- Fixed top half of a small swivel caster under a robot car.
- Datum: swivel axis and the plate's underside.
- Four M3 standoffs, 4.7 mm across flats, stand on top on a 24 x 31 mm pattern; M3 nuts go below.
- Twenty loose 3 mm steel balls run against the underside on a 20.6 mm circle. Their centres lie 0.4 mm below the datum.
- A rivet with a 4 mm tail and a 5 mm shoulder comes up through the centre and is set on top.
- Load: 20 N up at the caster's wheel, 13.5 mm off the axis in any direction.
- Indoor floors, some dust, no service. 20,000 a year.

The balls need a track that locates them, and the standoffs need a flat seat. One piece of 1 mm steel does both: stamped to outline, then pressed to form a ring groove. At this volume the tools pay, and zinc plating guards the steel.

The groove is 1.1 mm deep with a 1.6 mm radius, just over the ball's 1.5 mm, so each ball touches at the crown and is still guided sideways. Its blends end 13.3 mm from the axis, inside the standoffs and nuts.

The plate is 32 x 39 mm, 4 mm beyond the holes, with its sides drawn in by 1.2 mm. Across the centre at its narrowest, 25.5 mm of net width takes at most 155 N mm from the load and 270 N mm from its offset: 100 MPa, below yield.

The 4.1 mm centre hole passes the rivet's tail and stops its shoulder.

CAD program (CadQuery, mm):

```python
"""Caster plate."""

import math
import cadquery as cq

m3_clear = 3.2
caster_holes = (24, 31)
plate_t, plate_corner, plate_waist = 1, 4, 1.2
race_r = 10.3
groove_r = 1.6
groove_deep = 1.1
groove_blend = 2
rivet_tail_d = 4
rivet_play = 0.1


def caster_plate_plan(height):
    x, y = caster_holes[0] / 2, caster_holes[1] / 2
    plan = (
        cq.Workplane("XY")
        .rect(2 * (x + plate_corner), 2 * (y + plate_corner))
        .extrude(height)
        .edges("|Z")
        .fillet(plate_corner)
    )
    for turn, half, out in ((0, y, x), (90, x, y)):  # the sides are drawn in between the corners
        chord = half - 1
        radius = (chord ** 2 + plate_waist ** 2) / 2 / plate_waist
        plan = plan.cut(
            cq.Workplane("XY")
            .polarArray(out + plate_corner - plate_waist + radius, turn, 360, 2)
            .circle(radius)
            .extrude(height)
        )
    return plan


def race_section(reach):
    """The section of the plate with its ball race."""
    rise = math.acos(1 - groove_deep / (groove_r + plate_t + groove_blend))
    half = (groove_r + plate_t + groove_blend) * math.sin(rise)

    def turn(way, z):
        return (
            race_r + way * (groove_r + z) * math.sin(rise),
            groove_deep - groove_r + (groove_r + z) * math.cos(rise),
        )

    return (
        cq.Workplane("XZ")
        .moveTo(0, 0)
        .lineTo(race_r - half, 0)
        .tangentArcPoint(turn(-1, 0), relative=False)
        .threePointArc((race_r, groove_deep), turn(1, 0))
        .tangentArcPoint((race_r + half, 0), relative=False)
        .lineTo(reach, 0)
        .lineTo(reach, plate_t)
        .lineTo(race_r + half, plate_t)
        .tangentArcPoint(turn(1, plate_t), relative=False)
        .threePointArc((race_r, groove_deep + plate_t), turn(-1, plate_t))
        .tangentArcPoint((race_r - half, plate_t), relative=False)
        .lineTo(0, plate_t)
        .close()
    )


plate = (
    race_section(caster_holes[1])
    .revolve(360, (0, 0, 0), (0, 1, 0))
    .intersect(caster_plate_plan(5 * plate_t))
    .cut(
        cq.Workplane("XY")
        .rarray(*caster_holes, 2, 2)
        .circle(m3_clear / 2)
        .extrude(4 * plate_t, both=True)
    )
    .cut(
        cq.Workplane("XY")
        .circle((rivet_tail_d + rivet_play) / 2)
        .extrude(4 * plate_t, both=True)
    )
)

result = plate
```
